Background: an outdoor load carrier has an open basket with barred sides. This is the topmost of five bars on each side, and it keeps sacks from bulging out.

- It runs level between two corner posts of 25 mm square steel tube. The posts lean outward by 25 degrees from the vertical, and at the bar's height their inner faces are 680.5 mm either side of the middle.
- Three flat steel uprights, each 72 mm wide, stand at -320, 0 and +320 mm from the middle. The bar lies against their outer faces and is welded to each.
- A pod's wall of 1.2 mm sheet steel stands 13 mm outside the bar. Behind it are a battery and its leads, the nearest about 4 mm from the sheet.
- Load: on a 20% cross slope, 200 kg of soft cargo leans on the five bars, about 80 N on each, at the worst place.
- Rain, mud and knocks; a hirer's yard must be able to mend it.
- 400 a year.

The longest free length decides the bar: from the last upright's edge at 356 mm to the post at 680.5 mm, 324.5 mm. The cargo pushes the bar away from the uprights, so this length holds only with a weld at each of them. With 80 N in the middle and free ends, that is 6.5 Nm. A 6 mm round bar has a section modulus of 21.2 mm3, so it bears 306 MPa. S355 covers that even if the end welds give no help; with the ends held, the stress halves.

Round bar is sawn from stock and needs no tool. Both ends are mitred at 25 degrees, in opposite senses, so each lies flat on its leaning post and the weld has no gap to fill. The length is 1,361 mm on the centreline, and slightly more along the top. There are no holes or bends, so a yard can replace a bent bar with a saw and a welder. Before any welding, the battery comes out, the pod's electronics are unplugged, the leads behind its wall are untied and drawn aside, and a welding blanket goes into the 13 mm gap. It is powder coated with the frame.

The part in CadQuery (millimetres):

```python
"""Side rod E, the topmost bar. It lies along Z, about its middle, and X is up."""

from math import cos, radians, sin, tan
import cadquery as cq

TUBE = 25
BAR_D = 6
LEAN, HINGE_V = 25, 595
BAR_PITCH, BARS = 47, 5
BAR_AT = [BAR_PITCH * (k + 1) for k in range(BARS)]
SIDE_ROD_LENGTH = [2 * (HINGE_V + a * sin(radians(LEAN)) - TUBE / 2 / cos(radians(LEAN))) for a in BAR_AT]


def sawn(diameter, length, mitre):
    """A length of rod along Z, about its middle, with both ends mitred and its long side at +X."""
    rise = diameter * tan(radians(mitre))
    outline = (
        cq.Workplane("XZ")
        .polyline([
            (-diameter, -length / 2 + rise),
            (diameter, -length / 2 - rise),
            (diameter, length / 2 + rise),
            (-diameter, length / 2 - rise),
        ])
        .close()
        .extrude(diameter, both=True)
    )
    stock = cq.Workplane("XY").circle(diameter / 2).extrude(length / 2 + diameter, both=True)
    return stock.intersect(outline)


k = 4

result = sawn(BAR_D, SIDE_ROD_LENGTH[k], LEAN)
```
